One motor drives both sides of a gantry's bridge. It turns the right belt pulley directly; this shaft takes the turn to the left one.

From the left module's middle, the two pulley shafts end at 64 mm and 1,466 mm, facing each other on one line. A clamp coupling sits over each end, 25 mm across and 34 mm long, its middle 2.5 mm beyond the pulley shaft's end. It takes a shaft of up to 12 mm. Leave a gap for the two walls' tolerance.

In normal running the shaft carries 1.1 N m, at starts up to 3.6 N m, at up to 360 rpm either way. The pulleys' pitch radius is 15.9 mm, and the left belt should lag by no more than 0.25 mm at 1.1 N m. The shaft is open to glue mist. Sixty a year.

Twist decides the diameter, not strength. Over 1,392 mm, 1.1 N m winds a 12 mm steel shaft by 0.01 rad, which is 0.16 mm at the belt. A 10 mm shaft would give 0.33 mm and miss the limit, so I use the couplings' full 12 mm.

At 3.6 N m the shear stress is only 11 MPa. Whirling starts at about 720 rpm even if the ends could tilt, twice the running speed.

The length of 1,392 mm leaves 5 mm to each pulley shaft and 14.5 mm inside each coupling.

Clamp couplings grip a plain round shaft, so there are no keyways, flats or steps. That allows ground stainless 304 bar, cut to length, with 0.4 mm chamfers so the couplings slide on. It needs no turning, and no coating that would spoil the fit or rust under glue mist.

The part in CadQuery (millimetres):

```python
"""Cross shaft. It lies along z, with the origin at its middle, 765 mm from the left module's middle."""

import cadquery as cq

WIDTH = 1800
PEDESTAL_W = 270
WALL_T = 60
WALL_X = (WALL_T / 2, WIDTH - PEDESTAL_W + WALL_T / 2)
END_W = 60
BEARING_BORE = 12
STUB_L = 34
CROSS_SHAFT_L = WALL_X[1] - WALL_X[0] - END_W - 2 * STUB_L - 10
LEAD_IN = 0.4  # chamfer on both ends

result = (
    cq.Workplane("XY")
    .circle(BEARING_BORE / 2)
    .extrude(CROSS_SHAFT_L / 2, both=True)
    .edges("%CIRCLE")
    .chamfer(LEAD_IN)
)
```
